Electrical cabinets, blowers and a transformer stand on the deck of a mining truck. Each of their feet needs a fixing point on the deck.

- Deck: 9.5 steel plate, with no access from below once the truck is built.
- Unit bases: 12.7 plate with 26 holes.
- Height: one blower has an outlet spigot that reaches 38.1 below its base and must end level with the deck's top. All units share that height.
- Weight: up to 15 kN on a foot, with constant jolting.
- Units are lifted off for overhaul, so the fixing must survive repeated use.
- Rain and wash water run across the deck.

Yearly need: 3,900.

A thread in the 9.5 deck would be too short for a 24 bolt, and nobody can hold a nut underneath. So the pad is a thick block that is welded to the deck and carries the thread itself.

It is 38.1 structural plate, the height that the blower's spigot asks for. A stock M24 x 50 bolt, with a plain 4 thick washer under its head, passes 12.7 of base and enters 33.3, so most of the thread is used and the bolt stops 4.8 short of the deck. Without the washer it would stop only 0.8 short. That is too little: the bolt may be 0.5 long, and the pad and the base may be rolled 0.7 and 0.5 thin, so at worst the bolt would meet the deck 0.9 before it clamps, and the unit would stay loose. With the washer, about 3 is left even then, so the washer must go back with its bolt after every overhaul.

The pad is 100 square. That leaves 38 of steel on each side of the thread and gives a weld on all four sides, which spreads a foot's load over the thin deck: 15 kN on 100 x 100 is 1.5 MPa. The corners have a radius of 15, so that the weld can run round without stopping.

At 3,900 a year, one plain square for every unit is worth having: it nests closely on the plate and needs only one tapping.

The part in CadQuery (millimetres):

```python
"""Deck pad."""

import cadquery as cq

T38 = 38.1

# Tapped M24 right through; the M24 x 50 bolt has a 4 thick washer under its head, which keeps its end off the deck.
result = (
    cq.Workplane("XY")
    .rect(100, 100)
    .extrude(T38)
    .edges("|Z")
    .fillet(15)
    .faces(">Z")
    .workplane()
    .hole(24)
)
```
